Between a small slurry pump's outlet and its removable elbow, a seal is needed that fitters can renew on site. Both steel flanges are flat and 78 mm across, with four M6 screws on a 60 mm circle at 45 degrees to the pump's axis; the elbow's bore is 32 mm, and the lower flange is open to 38.2 mm at its face. Silt, sand and fresh water pass at about 1 bar over the surroundings, traces of oil are possible, and 60 pumps are built a year.

The flanges are painted, laser-cut plates, so the seal has to follow small unevenness. A flat 1.5 mm sheet of NBR does that at 1 bar, and it stands water and traces of oil. An O-ring would need a machined groove in one flange.

The gasket covers the full face, 78 mm outside. The fitter can line it up with the flanges' rims, and the screws clamp it evenly. Four 6.6 mm holes clear the M6 screws and keep it in place. Outside each hole 5.7 mm of rubber remains.

The opening is 32 mm, like the elbow's bore, so no edge stands in the flow there. Between the lower flange's opening and the screw holes, 7.6 mm of clamped rubber does the sealing.

Sixty a year are laser-cut from sheet without a die.

The model, in CadQuery:

```python
"""Outlet gasket."""

import cadquery as cq

CLEAR = {3: 3.4, 4: 4.5, 5: 5.5, 6: 6.6, 8: 9, 10: 11, 12: 13}
OUTLET_BORE = 32
OUTLET_PCD = 60
OUTLET_FLANGE = 78
GASKET_T = 1.5

result = (
    cq.Workplane("XY")
    .circle(OUTLET_FLANGE / 2)
    .circle(OUTLET_BORE / 2)
    .polarArray(OUTLET_PCD / 2, 45, 360, 4)
    .circle(CLEAR[6] / 2)
    .extrude(GASKET_T)
)
```
